One shaft joins a robot vacuum's wheel to its gearbox, and 200,000 are made a year. From its wheel end, a plastic hub is moulded round it from 0 to 8.6 mm, a bronze bush of 5 mm bore lies from 8.8 to 16.8 mm, a washer follows to 17.35 mm, the nylon output gear's hub fills 17.35 to 27.5 mm and must not turn or slide on it, and a second bush of 4 mm bore lies from 28.9 to 32.9 mm, where the cover closes the space. It is pushed through the first bush from the wheel side. The tyre, centred at 5.5 mm, brings 18 N in use and 40 N when the robot is lifted by it, a jam brings 1.2 N m through the gear's teeth, which mesh at 12.6 mm radius, centred at 19.85 mm, and the bush seats can lie 0.25 mm off each other; expect damp and dust.

Everything past the hub has to fit through a 5 mm bore, so nothing there is thicker than the 4.92 mm journal: after it come a hexagon, a clip groove and a 3.9 mm tip. The hexagon is 4.2 mm across flats and 4.85 mm across corners, so it passes the bush and still drives the gear without a key.

Jam torque gives 1200 / (0.188 x 4.2³) = 86 MPa in the hexagon. The 40 N pull, 7.3 mm from the middle of the first bush, adds only about 25 MPa of bending there. The jammed teeth add more: they push sideways with 1200 / (12.6 x cos 20°) = 101 N, and between bush middles 18.1 mm apart that makes 101 x 7.05 x 11.05 / 18.1 = 435 N mm, or about 56 MPa in the hexagon. Even if all of it met in one place, it would come to √(81² + 3 x 86²) = 170 MPa. Stainless 304 yields at about 205 MPa when annealed, so it carries this, and it resists damp.

Cold heading forms the hexagon from wire. The 5.2 mm hub end is knurled by rolling, drawn plain here, and grips the plastic. The 3.2 mm groove is turned, and both journals are ground. Their play of 0.08 and 0.1 mm lets the shaft turn in bushes that are slightly out of line.

CAD program (CadQuery, mm):

```python
"""Axle, along z. Its wheel end is at z = 7, so take 7 off any z to get the distance from that end."""

import math
import cadquery as cq

LEAD_IN = 0.3
OUTPUT_HUB_Z = (24.35, 34.5)  # a long grip on the hexagon; the clip over it keeps the end bush in its seat
WEB_Z = (14, 15.6)
AXLE_D = 5
AXLE_END_D = 4
AXLE_PLAY = (0.08, 0.1)  # in the main bush and in the end bush, whose bores are G7: together they let the seats of the two bushes lie 0.25 off each other
AXLE_JOURNAL_D = AXLE_D - AXLE_PLAY[0]
AXLE_TIP_D = AXLE_END_D - AXLE_PLAY[1]
AXLE_Z = (7, 39.3)
AXLE_FLATS = 4.2  # across the hexagon that drives it
KNURL_D = 5.2  # a diamond knurl, which holds the hub against turning and pulling; drawn plain
AXLE_CHAMFER = 0.4
CLIP = (3.2, 7, 0.6)  # DIN 6799: groove, outside, thickness
GROOVE_Z = (OUTPUT_HUB_Z[1] + 0.05, OUTPUT_HUB_Z[1] + 0.1 + CLIP[2])
FLATS_Z = (OUTPUT_HUB_Z[0] + LEAD_IN, GROOVE_Z[0])
AXLE_CONE = (AXLE_JOURNAL_D - AXLE_FLATS) / 2  # at each end of the hexagon
KNURL_SECTION = [(KNURL_D / 2 - AXLE_CHAMFER, AXLE_Z[0]), (KNURL_D / 2, AXLE_Z[0] + AXLE_CHAMFER), (KNURL_D / 2, WEB_Z[1])]


def turned(points):
    """A section (radius, z), revolved about the z axis."""
    return cq.Workplane("XZ").polyline(points).close().revolve(360, (0, 0), (0, 1))


def make_axle():
    z0, z1 = AXLE_Z
    journal, tip, groove = AXLE_JOURNAL_D / 2, AXLE_TIP_D / 2, CLIP[0] / 2
    hexagon = (
        cq.Workplane("XY")
        .workplane(offset=FLATS_Z[0])
        .polygon(6, AXLE_FLATS / math.cos(math.pi / 6))
        .extrude(FLATS_Z[1] - FLATS_Z[0])
        .intersect(turned([(0, FLATS_Z[0]), (journal, FLATS_Z[0]), (journal, FLATS_Z[1] - AXLE_CONE - 0.05), (journal - AXLE_CONE - 0.05, FLATS_Z[1]), (0, FLATS_Z[1])]))
    )
    return hexagon.union(
        turned([(0, z0), *KNURL_SECTION, (journal, WEB_Z[1]), (journal, FLATS_Z[0]), (groove, FLATS_Z[0] + journal - groove),
                (groove, GROOVE_Z[1]), (tip, GROOVE_Z[1]), (tip, z1 - AXLE_CHAMFER), (tip - AXLE_CHAMFER, z1), (0, z1)])
    )


result = make_axle()
```
